Each of the two drive gearmotors in a pool robot's sealed box needs a mount that takes its weight of 340 g and its torque, up to 1.3 N m when jammed. A separate spigot already centres the motor, and the mount must not fight it. Datum is the shaft axis and the spigot's flange face, outward positive.

The spigot's nose, 18.9 mm thick, passes outward through the mount; four M3 screws on a 28 mm circle clamp mount and flange to the gearbox. The box wall is 6.6 mm outward, but toward the robot's front it rounds into a corner: 26.5 mm to that side of the axis, just above the foot, it is only 2.1 mm outward. Inward lies the motor, 36 mm thick and 78 mm long. Four plastic bosses for 2.9 mm screws have their tops 22.2 mm below the axis, 9 and 27 mm inward and 22 mm to either side. It is dry but may turn damp. We need 40,000 a year.

A flat upright and a flat foot are all that is needed, so this is one strip of 1.5 mm stainless 304, blanked, pierced and bent once. Damp air does not rust it, and no coating is called for.

The hole for the spigot's nose is 19.4 mm, about 0.25 mm clear all round, and the M3 holes are 3.4 mm. The spigot alone should set the motor's position. With screw heads of 2.4 mm the upright still clears the flat of the box wall, by 6.6 - 1.5 - 2.4 = 2.7 mm. No driver fits in there, so the M3 screws are tightened before the motor goes in, and from then on the foot's height counts too. They must be tightened in a jig that holds the spigot's nose and sets the foot's underside 22.2 mm below the axis; their 0.2 mm of play takes up an error in the bend's height, but not in its angle. An error in that angle or in the height of the bosses still pulls on the spigot. So the bending tool must be trued, and the jig's 22.2 mm corrected, to the bosses as measured from the spigot's bore on the first moulded boxes; what then varies from piece to piece is still left to pull.

At the box's rounded corner the upright's edge clears by only 0.3 mm, measured square to the curve, and the play of the M3 screws can use up most of that. Before it is made, the strip must be narrowed from 53 to 52 mm, which leaves 0.7 mm.

The foot runs 33 mm inward under the motor. At 52 mm wide it still reaches past the 36 mm motor, so all four foot screws can be driven from above.

A jam puts 1.3 N m / 44 mm = 30 N on each side. If only the nearer screws, 9 mm from the upright, carried it, the foot would bend at about 27 MPa, well within the steel's limit.

The part in build123d (millimetres):

```python
"""Motor bracket. Carries the gearmotor's weight and torque. Drawn about the shaft axis at the upright's inner face, x outward along the shaft, z up."""

import math
from build123d import *

SUB = Mode.SUBTRACT
SIDES = (-1, 1)
CORNER_R = 2
WHEEL_Y, AXLE_Z = 95, 82.5
MODULE = 2
RING_TEETH = 40
PINION_TEETH = 12
MESH = MODULE * (RING_TEETH + PINION_TEETH) / 2
MOTOR_ANGLE = 215


def from_front_axle(reach, angle):
    return WHEEL_Y + reach * math.cos(math.radians(angle)), AXLE_Z + reach * math.sin(math.radians(angle))


MOTOR_AT = from_front_axle(MESH, MOTOR_ANGLE)
MOTOR_PCD = 28
MOTOR_FOOT_Z, MOTOR_BRACKET_T, MOTOR_BRACKET_W, MOTOR_BRACKET_HOLE_D = 30.5, 1.5, 53, 19.4
MOTOR_SCREWS = [(x, y) for x in (-9, -27) for y in (-22, 22)]


def strip(points, thickness, radius, width):
    """A bent strip with rounded ends: its middle line in the XZ plane, its width along y."""
    with BuildSketch(Plane.XZ) as section:
        with BuildLine():
            FilletPolyline(*points, radius=radius + thickness / 2)
        trace(line_width=thickness)
    bent = extrude(section.sketch, amount=width / 2, both=True, mode=Mode.PRIVATE)
    ends = [Vector(x, s * width / 2, z) for x, z in (points[0], points[-1]) for s in SIDES]
    return bent.solid().fillet(CORNER_R, [e for e in bent.edges() if any((e.center() - p).length < 0.01 for p in ends)])


def motor_bracket_line():
    t = MOTOR_BRACKET_T
    return [(-33, MOTOR_FOOT_Z + t / 2 - MOTOR_AT[1]), (t / 2, MOTOR_FOOT_Z + t / 2 - MOTOR_AT[1]), (t / 2, 20)]


with BuildPart() as bracket:
    add(strip(motor_bracket_line(), MOTOR_BRACKET_T, MOTOR_BRACKET_T, MOTOR_BRACKET_W))
    with Locations(Plane.YZ):
        Cylinder(MOTOR_BRACKET_HOLE_D / 2, 6, mode=SUB)
        with PolarLocations(MOTOR_PCD / 2, 4, 45):
            Cylinder(1.7, 6, mode=SUB)
    with Locations(*((x, y, MOTOR_FOOT_Z - MOTOR_AT[1]) for x, y in MOTOR_SCREWS)):
        Cylinder(1.8, 6, mode=SUB)

result = bracket.part
```
